Two round work lamps light the ground ahead of a remote controlled mower, and each needs a bracket inside the nose, 1,000 a year in all. The lamp weighs 0.18 kg, is 74 mm across, and has a flat back with one central M8 stud, 17 mm long, that takes a nut 9.2 mm high; with the stud's axis as datum, the bracket stands on the flat top of a 40 mm steel tube that runs across the machine 38 mm below, from 22 mm in front of the lamp's back to 18 mm behind it. Engine vibration at 50 Hz and rough ground shake it, and I allow ten times the lamp's weight.

The lamp has a single stud and the tube a flat top, so a flat upright plate with one hole is enough. It is laser cut from 4 mm S235, welded along its foot and powder coated with the frame.

Ten times the lamp's weight is 18 N. Acting 38 mm above the foot it makes 0.7 N m, and on a 48 × 4 mm section that is about 5 MPa. It is therefore strong enough without a fold.

After 4 mm of plate, 13 mm of stud is left for the 9.2 mm nut. The 9 mm hole leaves a little room to centre the lamp before tightening. The plate narrows from 48 mm at the weld to 32 mm at the top, where 10 mm corners keep it kind to hands and cables.

The model, in FreeCAD:

```python
"""Lamp tab."""

import FreeCAD as App
import Part
from FreeCAD import Vector

PLATE = 4
CLEAR = {3: 3.4, 4: 4.5, 5: 5.5, 6: 6.6, 8: 9, 10: 11, 12: 13}  # clearance holes
LAMP_Z = 358
RAIL_TOP = 320

corners = [(-24, RAIL_TOP - LAMP_Z), (24, RAIL_TOP - LAMP_Z), (16, 16), (-16, 16)]
points = [Vector(0, y, z) for y, z in corners]
outline = Part.Face(Part.makePolygon(points + points[:1]))
tab = outline.extrude(Vector(PLATE, 0, 0))

top_corners = [
    e for e in tab.Edges
    if abs(e.CenterOfMass.x - PLATE / 2) < 1e-4 and abs(e.CenterOfMass.z - 16) < 1e-4
]
tab = tab.makeFillet(10, top_corners)
tab = tab.cut(Part.makeCylinder(CLEAR[8] / 2, PLATE, Vector(0, 0, 0), Vector(1, 0, 0)))

result = tab
Part.show(result)
```
